Two ball bearings of 25 × 37 × 7 mm carry the spindle of a small camera turntable. Something has to hold their inner rings apart, so that a circlip below can keep the whole stack on the spindle.

- The facing sides of the bearings are 4 mm apart. A rib in the housing holds the outer rings at the same distance; its bore is 34 mm.
- The spindle is 24.99 mm across, has a 0.5 mm chamfer at its end and slides in afterwards.
- The inner rings are 28.8 mm across at their faces, and the part must not touch the seals beyond.
- Axial load: a 1.6 kg head with shocks of 2 g, about 32 N.
- Inside the housing it is dry. Five are needed a year.

Length is the one dimension that matters: it must match the housing's rib, or the bearings are loaded against each other. I therefore turn a plain ring, 4 mm long, with both faces cut square, from 6061-T6.

The bore is 25.2 mm, so the spindle's chamfer finds its way in if the ring lies up to 0.6 mm off centre. Nothing in the housing centres the ring, though, and it can slip 2.7 mm aside. A 24.9 mm rod, its end tapered to 18 mm, must therefore be pushed through both bearings and the ring first; the spindle then drives it out. The outside is 28.6 mm, just within the inner rings' faces. It can't rub on the seals, and 2.7 mm of air remains to the housing's rib.

That leaves a wall of 1.7 mm and a bearing face of 144 mm². The 32 N load gives 0.2 MPa, so aluminium is ample. The ring is tumbled to take off burrs that would hold it away from the bearings.

The part in CadQuery (millimetres):

```python
"""Pan spacer."""

import cadquery as cq

PAN_BEARING, PAN_BEARING_ZS = (25, 37, 7), (1, 12)  # 6805: bore, outside, width; heights of the two bearings' undersides

r, length = PAN_BEARING[0] / 2, PAN_BEARING_ZS[1] - PAN_BEARING_ZS[0] - PAN_BEARING[2]
spacer = cq.Workplane("XY").circle(r + 1.8).circle(r + 0.1).extrude(length)

result = spacer
```
